A thin spindle extends a servo's brass output shaft downwards. It is the lower journal, the axle of a gear and the drive of the position sensor. Heights are from the shaft's lower end, up positive.

- Shaft: 1.48 mm hole from 0 up to 5.5, where a screw hole begins. The spindle must turn with it.
- Gear spinning on it: 1.52 mm bore, -3.2 to 0, up to 1,170 rpm.
- Bronze bush: 1.52 mm bore, -6.2 to -4.2.
- Sensor: D-shaped bore for a 1.5 mm shaft with a 0.3 mm flat, -9.2 to -6.8. It must engage before the rest of the output gear is fully home.
- Circuit board far below, at -17.

The bush can push sideways with 64 N at stall. During assembly the spindle is lowered blind through gear, bush and sensor. 100,000 a year.

The bores set the diameter at 1.5 mm, so strength has to come from the steel. 64 N at the middle of the bush, 5.2 mm below the shaft, bends the spindle at 64 × 5.2 / 0.331 mm³ = 1,000 MPa. 100Cr6 hardened to 58 HRC bears about 1,700 MPa and also makes a good running surface for gear and bush.

It is made like a needle roller: cut off and pointed on a header, hardened, then ground round and on its flat.

The length is 15 mm. 4.5 mm of it sits in the shaft, three diameters deep, with 0.02 mm of interference. The lower end passes 1.3 mm beyond the sensor, so the flat engages early.

The flat is 0.3 mm deep and 4.2 mm long. It stops 0.1 mm below the bush, which therefore runs on a full round. Both ends have a 0.2 mm chamfer to find the holes.

The model, in CadQuery:

```python
"""Output spindle. Its lower end is at z = 0; the shaft's lower end, the brief's zero, is at z = 10.5."""

import cadquery as cq

TOOTH_LEAD = 0.2  # chamfer on both ends
SPINDLE_D = 1.5
SPINDLE_L = 15
SPINDLE_FLAT = 0.3
SPINDLE_FLAT_L = 4.2

spindle = (
    cq.Workplane("XY")
    .circle(SPINDLE_D / 2)
    .extrude(SPINDLE_L)
    .edges("%CIRCLE")
    .chamfer(TOOTH_LEAD)
)
flat = (
    cq.Workplane("XY")
    .center(SPINDLE_FLAT - SPINDLE_D, 0)
    .rect(SPINDLE_D, SPINDLE_D)
    .extrude(SPINDLE_FLAT_L)
)

result = spindle.cut(flat)
```
